- Carries one folding front leg on the side of a catapult's rail.
- Datum: the rail's flat side, at its top edge, in the leg's middle plane.
- Behind the rail's wall, M4 threads lie 19 mm ahead of and behind the datum, at 10, 22, 34 and 46 mm down.
- The leg's axis starts 24 mm out and 50 mm down, and splays outward by 17° from vertical.
- The leg's knuckle, 16.8 mm wide, has a flat that bears 1.5 mm outside this axis and runs 52 mm up from its start. It has M5 clearance holes at 14 and 41 mm up.
- The leg tube begins 2 mm below the axis's start and must stay free.
- Room along the rail: 26 mm ahead, 33 mm behind. More than 12 mm out from the rail's side it is only 19 mm behind, since the buffers' rods come that far forward when the carriage strikes them.
- After a shot the nose drops back on its feet: allow 300 N along the leg.
- Wet grass and soil. Two per launcher, 400 a year.

The job is to turn a vertical rail side into a seat splayed by 17°. Milling from 6061-T6 bar does this in one profile cut from the side, and the same piece fits left and right because it is symmetrical along the rail.

A flange 4.5 mm thick and 50 mm long takes the eight M4 screws. From it stands a web 20 mm wide, which covers the 16.8 mm knuckle. The web is a wedge: about 10 mm out at the top and 25 mm at the bottom, where its outer face meets the knuckle's flat. The lower end is cut square to the leg, so the tube keeps its gap.

The load is small. The vertical part of 300 N, 287 N at 24 mm, puts 7 N·m on the flange. The two M5 holes are tapped 11 mm deep, square to the splayed face, so they are drilled in a jig.

CAD program (build123d, mm):

```python
"""Leg bracket."""

from build123d import *

CLEAR = {3: 3.4, 4: 4.5, 5: 5.5, 6: 6.6, 10: 10.5}
CORE = {3: 2.5, 4: 3.3, 5: 4.2, 6: 5.0}
RAIL = 75
LEG_Y, LEG_X, LEG_Z, SPLAY = 26, 61.5, -50, 17
LEG = 20
LEG_FLANGE_L, LEG_FLANGE_T, LEG_SCREW_Y, LEG_SCREW_ZS = 50, 4.5, 19, (-10, -22, -34, -46)
LAP_X = 1.5
LAP_SCREWS = (14, 41)
SIDES = (1, -1)


def block(x0, x1, y0, y1, z0, z1, mode=Mode.ADD):
    add(Solid.make_box(x1 - x0, y1 - y0, z1 - z0, Plane((x0, y0, z0))), mode=mode)


def hole(d, at, way, depth):
    add(Solid.make_cylinder(d / 2, depth, Plane(at, z_dir=way)), mode=Mode.SUBTRACT)


LEG_SCREWS = [(LEG_Y + k * LEG_SCREW_Y, z) for k in SIDES for z in LEG_SCREW_ZS]
LEG_ON_BRACKET = Pos(LEG_X - RAIL / 2, 0, LEG_Z) * Rot(0, -SPLAY, 0)

with BuildPart() as bracket:
    block(0, LEG_FLANGE_T, -LEG_FLANGE_L / 2, LEG_FLANGE_L / 2, 1.5 * LEG_Z, 0)
    block(0, LEG_X, -LEG / 2, LEG / 2, 1.5 * LEG_Z, 0)
    axes = Plane(LEG_ON_BRACKET)
    split(bisect_by=axes, keep=Keep.TOP)
    split(bisect_by=Plane(axes.from_local_coords((LAP_X, 0, 0)), z_dir=axes.x_dir), keep=Keep.BOTTOM)
    for y, z in LEG_SCREWS:
        hole(CLEAR[4], (0, y - LEG_Y, z), (1, 0, 0), LEG_FLANGE_T)
    for z in LAP_SCREWS:
        hole(CORE[5], axes.from_local_coords((LAP_X, 0, z)), -axes.x_dir, LEG_X)
        hole(5, axes.from_local_coords((LAP_X, 0, z)), -axes.x_dir, 11)

result = bracket.part
```
